One screw holds a block of laminated plastic inside a metal collar, in the head of a microphone. Depths are from the collar's outside, along the screw.

The collar is 1.8 thick. Its hole is Ø3.2 with a 90° countersink, Ø5.8 at the mouth, and the head must end flush. The block starts at 1.85 and ends at 6.8, where a soft sponge begins that the screw mustn't touch. The block will be tapped to suit you, and the thread gets a 90° countersink, Ø2.4 at the mouth. It is 8.2 thick across the screw's axis, with the screw at mid-thickness and the plies parallel to the screw, so a thread too near the faces will split it.

The load is light: a valve stage of about 15 g, shared with three other screws. It is taken out for repairs with an ordinary screwdriver. 300 a year.

The countersink wants a large head and the laminate a small thread, a pair that no stock screw offers, so this one is turned from stainless 303.

The head is Ø5.6 with a 90° cone and a 0.1 mm rim, and lies flush. The thread is M2. At mid-thickness its axis is about 4.1 mm from each face, two diameters; an M3 would have only 1.4 and could part the plies.

The cone runs down to 1.9, just past the collar and 0.05 into the block, where the countersink of the thread clears it. A neck of Ø1.5, 0.9 long, follows, so the threading tool can run out. Then come 3.8 mm of thread, nearly two diameters and ample for the load. At 6.6 long the screw stops 0.2 mm before the sponge. A slot 0.8 wide and 0.8 deep is sawn across the head.

The part in CadQuery (millimetres):

```python
"""Collar screw."""

import cadquery as cq

SUNK_HEAD = {1.6: 3, 2: 3.8, 3: 5.6}
SINK = 0.1
COLLAR_SCREW_HEAD, COLLAR_SCREW_SLOT = SUNK_HEAD[3], 0.8
COLLAR_SCREW_D, COLLAR_SCREW_L = 2, 6.6  # M2 under an M3's head: its thread stands two diameters from the laminate's faces
NECK_D, NECK_L = 1.5, 0.9  # the thread's relief
NECK_Z = (COLLAR_SCREW_D - COLLAR_SCREW_HEAD) / 2 - SINK

COLLAR_SCREW_OUTSIDE = [(NECK_D / 2, -COLLAR_SCREW_L), (COLLAR_SCREW_D / 2, (COLLAR_SCREW_D - NECK_D) / 2 - COLLAR_SCREW_L),
                        (COLLAR_SCREW_D / 2, NECK_Z - NECK_L), (NECK_D / 2, NECK_Z - NECK_L), (NECK_D / 2, NECK_Z),
                        (COLLAR_SCREW_D / 2, NECK_Z), (COLLAR_SCREW_HEAD / 2, -SINK), (COLLAR_SCREW_HEAD / 2, 0)]

screw = (
    cq.Workplane("XZ")
    .polyline([(0, -COLLAR_SCREW_L), *COLLAR_SCREW_OUTSIDE, (0, 0)])
    .close()
    .revolve(360, (0, 0), (0, 1))
    .cut(cq.Workplane("XY").box(2 * COLLAR_SCREW_HEAD, COLLAR_SCREW_SLOT, 2 * COLLAR_SCREW_SLOT))
)

result = screw
```
